- Purpose: lets an air cylinder carry the weight of a robot's arm, which asks 207 N m of the shoulder at 55° of lean either way and nothing when upright.
- Shaft: 35 mm, with two opposite keys 10 x 8 mm. It ends 14 mm beyond the face of a sprocket on which this part sits. A 44 mm washer with an M8 screw clamps the stack.
- Cylinder: 80 mm bore, 20 mm rod, 140 mm stroke, 304 mm between its eyes when shut. It pulls.
- Its fixed eye lies 390 mm from the shaft's axis, in line with this part when the arm is upright.
- Its mid-plane lies 54 mm out from the sprocket's face. A steel pin with a 15.6 mm foot carries the moving eye and is welded in.
- Air: 7 bar supply, regulated below that.
- 50 a year.

The lever's length follows from cylinder and air. Upright, the eyes are 390 mm less the lever apart, and the cylinder needs 304, so 86 mm is the limit. At 70 mm the full 207 N m would take 7.0 bar, the whole supply. I choose 80 mm: 5.8 bar pulls with 2.73 kN and gives 200 N m at 55°.

The plate is 15 mm S355, 1 mm more than the shaft's end, so the washer clamps it. It is laser-cut, then bored and broached.

The cylinder pulls 46.5 mm outside the plate's middle and bends it with 127 N m. Beside the pin's hole, where at least 40 mm of width carries it, that is at most 85 MPa.

The hub is 68 mm across, which leaves 13 mm outside the keyways. Two keys share the moment, with about 140 MPa on their sides. The pin's hole is 16 mm, plain, for the weld.

CAD program (OpenSCAD, mm):

```openscad
// Balance lever.

$fn = 96;

KEY = [8, 5];  // DIN 6885: height and depth of the seat
SHAFT_D = 35;
LEVER_T = 15;
KEY_WIDTH = 10;
SHOULDER = 80;
eps = 0.01;

keyway_top = SHAFT_D / 2 + KEY[0] - KEY[1] + 0.3;

// Two circles and what lies between their tangents.
module link(a, ra, b, rb) {
    hull() {
        translate(a) circle(ra);
        translate(b) circle(rb);
    }
}

module rod(d, z0, z1) {
    translate([0, 0, z0]) cylinder(d = d, h = z1 - z0);
}

module twin_keyway(width, z0, z1) {
    translate([-keyway_top, -width / 2, z0])
        cube([2 * keyway_top, width, z1 - z0]);
}

difference() {
    linear_extrude(LEVER_T) link([0, 0], 34, [SHOULDER, 0], 20);
    rod(SHAFT_D, -eps, LEVER_T + eps);
    twin_keyway(KEY_WIDTH, -eps, LEVER_T + eps);
    translate([SHOULDER, 0, 0]) rod(16, -eps, LEVER_T + eps);
}
```
